This is the front cross wall of a driverless carrier's welded chassis. Sizes are in mm from the floor under the vehicle's centre: x across, y forward, z up.

- Its front face is at y 600, between side plates whose inner faces are at x ±395. It stands on a floor sheet at z 43.
- A rim flange (about 20 kg, shared with the rear wall) rests at z 328 on M5 screws at x 0 and ±300, y 568. A cable duct hangs below on M5 screws at x ±60 and ±180, same y.
- Scanners 96 square and 80 high are centred at x ±410, y 640. Their 5 mm seats, top at z 108, reach back to y 580.
- Cover posts with 8 mm spigots are welded on at x ±248, z 300 and x ±120, z 260.
- A power distributor sits in front on M5 screws at x ±80, z 190 and 274. Its rear sockets fill 156 x 50 about z 232.
- Cable bundles pass to both front corners.
- Indoor use; 150 a year.

The wall has to close the chassis, carry the rim and let scanners and leads through. One piece of 5 mm S235, laser cut and folded once, does all of it. At 150 a year no press tool is needed.

The top folds back into a 50 mm lip. It stiffens the upper edge and gives the rim flange a flat seat, and it takes the tapped M5 holes for flange and duct. A plain wall would offer only a 5 mm edge.

The scanners' bodies reach back to y 592, through the wall's plane. Each side is therefore notched 50 mm deep from z 103, the seat's underside, to z 205, which leaves 17 mm over the scanner.

A 164 x 56 window clears the distributor's sockets, with its screws tapped above and below. Two 88 x 46 windows with 12 mm corners take the cable bundles and a rubber edge trim. The posts' spigots drop into 8.3 mm holes, which place them for welding.

CAD program (CadQuery, mm):

```python
"""Bulkhead. Drawn with the vehicle's front toward -y, so the wall's front face is at y -600."""

import cadquery as cq

BOTH = (-1, 1)

cover_z1 = 328
lock_z = 300
lock_x = 248
bar_x, bar_z = 120, 260
standoff_hole = 8.3
pan_z = 40
pan_t = 3
frame_x, frame_y, wall_t, wall_r, lip_w = 400, 600, 5, 6, 50
floor_z = pan_z + pan_t
window_w = 88
window_h = 46
port_x, port_z = 306, 281  # cable windows of the bulkheads
scanner_z = 108
lip_y = frame_y - 32  # the middle of the ducts under the bulkheads' lips
busbar_z = 232
duct_screws = (-180, -60, 60, 180)
flange_screws = (-300, 0, 300)

face = cq.Workplane("XZ", origin=(0, -frame_y, 0))
lip = cq.Workplane("XY", origin=(0, -lip_y, cover_z1))


def window(places, w, h, r):
    return face.pushPoints(places).rect(w, h).extrude(-wall_t).edges("|Y").fillet(r)


# The wall with its lip, bent from one sheet
bend = wall_r + wall_t
wall = (
    cq.Workplane("YZ")
    .moveTo(-frame_y, floor_z)
    .lineTo(-frame_y, cover_z1 - bend)
    .tangentArcPoint((-frame_y + bend, cover_z1), relative=False)
    .lineTo(-frame_y + lip_w, cover_z1)
    .lineTo(-frame_y + lip_w, cover_z1 - wall_t)
    .lineTo(-frame_y + bend, cover_z1 - wall_t)
    .tangentArcPoint((-frame_y + wall_t, cover_z1 - bend), relative=False)
    .lineTo(-frame_y + wall_t, floor_z)
    .close()
    .extrude(frame_x - wall_t, both=True)
)

# Scanner notches at both ends
notch = (
    face.moveTo(345, scanner_z - wall_t)
    .lineTo(frame_x, scanner_z - wall_t)
    .lineTo(frame_x, 205)
    .lineTo(355, 205)
    .tangentArcPoint((345, 195), relative=False)
    .close()
    .extrude(-wall_t)
)
wall = wall.cut(notch).cut(notch.mirror("YZ"))

# Windows for the cables and the busbar
wall = wall.cut(window([(u * port_x, port_z) for u in BOTH], window_w, window_h, 12))
wall = wall.cut(window([(0, busbar_z)], 164, 56, 8))

# Holes for the standoffs, the busbar's ears, and the flange and duct screws in the lip
standoffs = [(s * x, z) for x, z in ((lock_x, lock_z), (bar_x, bar_z)) for s in BOTH]
wall = (
    wall.copyWorkplane(face)
    .pushPoints(standoffs)
    .circle(standoff_hole / 2)
    .cutBlind(-wall_t)
    .copyWorkplane(face)
    .center(0, busbar_z)
    .rarray(160, 84, 2, 2)
    .circle(5 / 2)
    .cutBlind(-wall_t)
    .copyWorkplane(lip)
    .pushPoints([(x, 0) for x in flange_screws + duct_screws])
    .circle(5 / 2)
    .cutBlind(-wall_t)
)

result = wall
```
